This part leads gas through three vacuum pump chambers in series and clamps their roofs and valves. From a datum on the centreline at the body's front end, level with the roofs' tops, the chambers lie at y 53, 128 and 203, with 18.4 mm valve pockets, 6.5 mm deep, 11 mm before (inlet) and behind (outlet) each axis for 1 mm valve discs; the cover's ceiling is at z 18.5 above a 1.5 mm gasket, M4 screws of 1.5 kN each pass at x 35 (y 8, 83, 113, 190) and x −30 (y 23, 98, 158, 174, 233), and a balance passage that must stay free of condensate leaves the inlet downward at x 16.5, y 17.7. G1/8 ports at z 9 face forward at y −31 for the inlet (x 25) and for air to stage three (x −21), and rearward at y 273 for the outlet (x −12.5), inlet and outlet through 16.4 mm holes in the pump's end hoods, with water and ethanol inside at up to 0.5 bar, and 2,000 needed yearly.

The gas has to turn through six valves and three ports, so I mould the channels open at the top, where the core pulls straight out and the gasket closes them. PPS with 40% glass stands water and ethanol. Each channel is 9 mm wide and 13.4 mm deep, about 120 mm², twice the 61 mm² inside a G1/8 thread.

A 0.45 mm bead round every channel squeezes the gasket by about a quarter. Collars at the screws and six bars beside the chambers stand 1.6 mm high and meet the cover, so the screws cannot crush the rubber. They carry 9 × 1,500 N over some 553 mm², or 24 N/mm².

Hollow pads reach 5.4 mm down into the valve pockets and leave 1.1 mm for each disc.

The balance passage starts behind a weir 11.4 mm above the channel floor: gas crosses it, and condensate runs on to the first chamber. Long bosses carry the ports out to their faces. Slides form them, and the threads are then tapped.

CAD program (FreeCAD, mm):

```python
"""Manifold."""

import math
import FreeCAD as App
import Part
from FreeCAD import Vector

length = 242
deck_z = 140
ceiling_z = 183
head_screws = [(35, y) for y in (8, 83, 113, 190)] + [(-30, y) for y in (23, 98, 158, 174, 233)]
port_z, inlet_x, outlet_x, ballast_x, port_y = 173.5, 25, -12.5, -21, -31  # inlet and outlet stand through the hoods, so that their joints are outside
stage_ys = (53, 128, 203)
ring_h = 15.5
plate_t = 9
plate_z = deck_z + ring_h
manifold_z = plate_z + plate_t
valve_dy, valve_d, valve_t, valve_z, valve_gap = 11, 18, 1, 2.5, 1.1
valve_room_d, valve_lift, valve_port_d, valve_slot = 12, 0.8, 5.5, (5, 11.6)  # a small lift lets the flaps shut in time in deep vacuum
valve_bead_r, valve_bead_h = 7.4, 0.35  # only a bead squeezes the valve plate, by a quarter
valve_room_h, pad_h, pad_floor = valve_lift + valve_t - valve_gap, plate_t - valve_z - valve_gap, 3
key_r = 39
key_angle = 25
key_x, key_y = key_r * math.sin(math.radians(key_angle)), -key_r * math.cos(math.radians(key_angle))
balance_d = 2.5
weir_gap = 2
gasket_gap = 1.6
gasket_bead_h = 0.45
manifold_floor = 3.5
channel_w = 9
manifold_wall = 3
stop_w, stop_l = 2.2, 30  # the cover bears on the manifold over each plate
g18_d = 9.73
g18_core = 8.8
FRONT = App.Rotation(Vector(1, 0, 0), 90)
BACK = App.Rotation(Vector(1, 0, 0), -90)


def tan(degrees):
    return math.tan(math.radians(degrees))


def turned(profile):
    """Revolves points (radius, height)."""
    points = [Vector(r, 0, z) for r, z in profile]
    face = Part.Face(Part.makePolygon(points + points[:1]))
    return face.revolve(Vector(0, 0, 0), Vector(0, 0, 1), 360)


def drilled(d, depth):
    return turned([(0, 0), (d / 2, 0), (d / 2, -depth), (0, -depth - d / 2 / tan(70))])


def tapered(x0, x1, y0, y1, z, h, taper):
    """Makes a box, given by its edges at z, that narrows by the taper on its way up, or down if h is negative."""
    a, b, inset = (x1 - x0) / 2, (y1 - y0) / 2, abs(h) * tan(taper)
    box = Part.makeWedge(-a, 0, -b, -b + inset, -a + inset, a, abs(h), b, b - inset, a - inset)
    box.Placement = App.Placement(Vector((x0 + x1) / 2, (y0 + y1) / 2, z), FRONT if h > 0 else BACK)
    return box


def slot_wire(r, z):
    """Draws a slot along y; its ends keep their centres whatever the radius."""
    c = (valve_slot[1] - valve_slot[0]) / 2
    p1, p2, p3, p4 = Vector(r, -c, z), Vector(r, c, z), Vector(-r, c, z), Vector(-r, -c, z)
    return Part.Wire([
        Part.LineSegment(p1, p2).toShape(),
        Part.Arc(p2, Vector(0, c + r, z), p3).toShape(),
        Part.LineSegment(p3, p4).toShape(),
        Part.Arc(p4, Vector(0, -c - r, z), p1).toShape(),
    ])


def valve_bead(way):
    """Stands on the side away from the flap's seat, so that it presses the valve plate onto the seat."""
    return turned([(valve_bead_r + r, way * z) for r, z in ((-0.5, 0), (0.5, 0), (0.3, valve_bead_h), (-0.3, valve_bead_h))])


manifold_w, manifold_h = 82, ceiling_z - gasket_gap - manifold_z
ports = [App.Placement(Vector(inlet_x, port_y, port_z - manifold_z), FRONT),
         App.Placement(Vector(outlet_x, length - port_y, port_z - manifold_z), BACK),
         App.Placement(Vector(ballast_x, port_y, port_z - manifold_z), FRONT)]
port_thread, collar_d = 10.5, 7
port_core = [(0, 0), (4.1, 0), (3.3, port_y - 4.5), (0, port_y - 4.5)]
stops = [(x, y) for x in (head_screws[0][0], head_screws[-1][0]) for y in stage_ys]
balance_xy, well_w, weir_y = (key_x, stage_ys[0] + key_y), 4, 1 + manifold_wall + channel_w


def channel_plan(grow):
    """The gas channels: inlet, first to second stage, second to third with the ballast's branch, outlet, and the well of the balance passage."""
    half, end, divider, past_port = channel_w / 2, 1 + manifold_wall, manifold_wall / 2, 3.8
    branch, joins_at = -channel_w - manifold_wall, stage_ys[1] + divider
    runs = [(-half, half, a + divider, b - divider) for a, b in zip((end - divider, *stage_ys), (*stage_ys, length - end + divider))]
    runs += [(-half, inlet_x + past_port, end, end + channel_w), (outlet_x - past_port, half, length - end - channel_w, length - end),
             (head_screws[-1][0] + divider, branch + half, end, end + channel_w), (branch - half, branch + half, end, joins_at + channel_w),
             (branch - half, half, joins_at, joins_at + channel_w),
             (key_x - well_w / 2, key_x + well_w / 2, weir_y + manifold_wall, weir_y + manifold_wall + well_w)]
    return [(x0 - grow, x1 + grow, y0 - grow, y1 + grow) for x0, x1, y0, y1 in runs]


tapped_ports = True

left, right, rib = head_screws[-1][0], head_screws[0][0], manifold_wall / 2
manifold = tapered(-manifold_w / 2, manifold_w / 2, 1, length - 1, 0, manifold_floor, 1)
manifold = manifold.fuse(tapered(left - rib, right + rib, 1, length - 1, 0, manifold_h, 1)).removeSplitter()

# channels, and pockets that leave even walls
depth = manifold_floor - manifold_h
walls = [(-45, 45, y - rib, y + rib) for y in stage_ys] + [(inlet_x, right, 0, 13)] + channel_plan(manifold_wall)
pockets = tapered(left + rib, right - rib, 1 + manifold_wall, length - 1 - manifold_wall, manifold_h, depth, 0.6)
pockets = pockets.cut([tapered(*wall, manifold_h, depth, -0.6) for wall in walls])
channels = [tapered(*run, manifold_h, depth, 0.6) for run in channel_plan(0)]
channels = channels[0].multiFuse(channels[1:]).removeSplitter()
manifold = manifold.cut(pockets).cut(channels)

# a bead round each channel squeezes the gasket by a quarter
bead = [tapered(*run, manifold_h, gasket_bead_h, 0) for run in channel_plan(2)]
bead = bead[0].multiFuse(bead[1:]).removeSplitter()
bead = bead.cut([tapered(*run, manifold_h, gasket_bead_h, 0) for run in channel_plan(1)])
manifold = manifold.fuse(bead)

# gas passes over this weir just under the gasket; liquid stays in the channel
weir_w = well_w - 0.4
manifold = manifold.cut(Part.makeBox(weir_w, 2 * manifold_wall, 2 * weir_gap,
                                     Vector(key_x - weir_w / 2, weir_y - manifold_wall / 2, manifold_h - weir_gap)))

# stops and collars set the gasket's squeeze
manifold = manifold.multiFuse([Part.makeBox(stop_w, stop_l, gasket_gap, Vector(x - stop_w / 2, y - stop_l / 2, manifold_h)) for x, y in stops])
boss = turned([(0, 0), (4.7, 0), (4.4, manifold_h), (collar_d / 2, manifold_h), (collar_d / 2, manifold_h + gasket_gap), (0, manifold_h + gasket_gap)])
manifold = manifold.multiFuse([boss.translated(Vector(x, y, 0)) for x, y in head_screws])
manifold = manifold.cut([Part.makeCone(2.2, 2.45, manifold_h + gasket_gap, Vector(x, y, 0)) for x, y in head_screws])

port_boss = turned([(0, 0), (7.55, 0), (7.85, port_y - 2), (0, port_y - 2)])
manifold = manifold.multiFuse([port_boss.transformed(port.toMatrix()) for port in ports])
bores = [turned(port_core)]
if tapped_ports:
    bores.append(Part.makeCylinder(g18_d / 2, port_thread, Vector(0, 0, -port_thread)))
    bores.append(drilled(g18_core, port_thread + 3))
for bore in bores:
    manifold = manifold.cut([bore.transformed(port.toMatrix()) for port in ports])

# hollow, chamfered pads enter the valve pockets
pad_ys = [y + dy for y in stage_ys for dy in (-valve_dy, valve_dy)]
pad = turned([(0, 0), (valve_d / 2 - 0.7, 0), (valve_d / 2, 1), (valve_d / 2 + 0.1, pad_h), (0, pad_h)])
manifold = manifold.multiFuse([pad.translated(Vector(0, y, -pad_h)) for y in pad_ys])
manifold = manifold.cut([Part.makeCone(channel_w / 2 - 0.4, channel_w / 2 - 0.3, pad_h + manifold_floor - pad_floor,
                                       Vector(0, y, pad_floor - pad_h)) for y in pad_ys])
manifold = manifold.cut([Part.makeCylinder(valve_port_d / 2, pad_floor, Vector(0, y - valve_dy, -pad_h)) for y in stage_ys])
manifold = manifold.multiFuse([valve_bead(-1).translated(Vector(0, y + valve_dy, -pad_h)) for y in stage_ys])
manifold = manifold.cut([Part.makeCylinder(valve_room_d / 2, valve_room_h, Vector(0, y + valve_dy, -pad_h)) for y in stage_ys])

slot_r = valve_slot[0] / 2
slot = Part.makeLoft([slot_wire(slot_r, manifold_floor),
                      slot_wire(slot_r - (manifold_floor + pad_h) * tan(0.6), -pad_h)], True, True)
manifold = manifold.cut([slot.translated(Vector(0, y + valve_dy, 0)) for y in stage_ys])
manifold = manifold.cut(Part.makeCylinder(balance_d / 2, manifold_floor, Vector(*balance_xy, 0)))

result = manifold.removeSplitter()
Part.show(result)
```
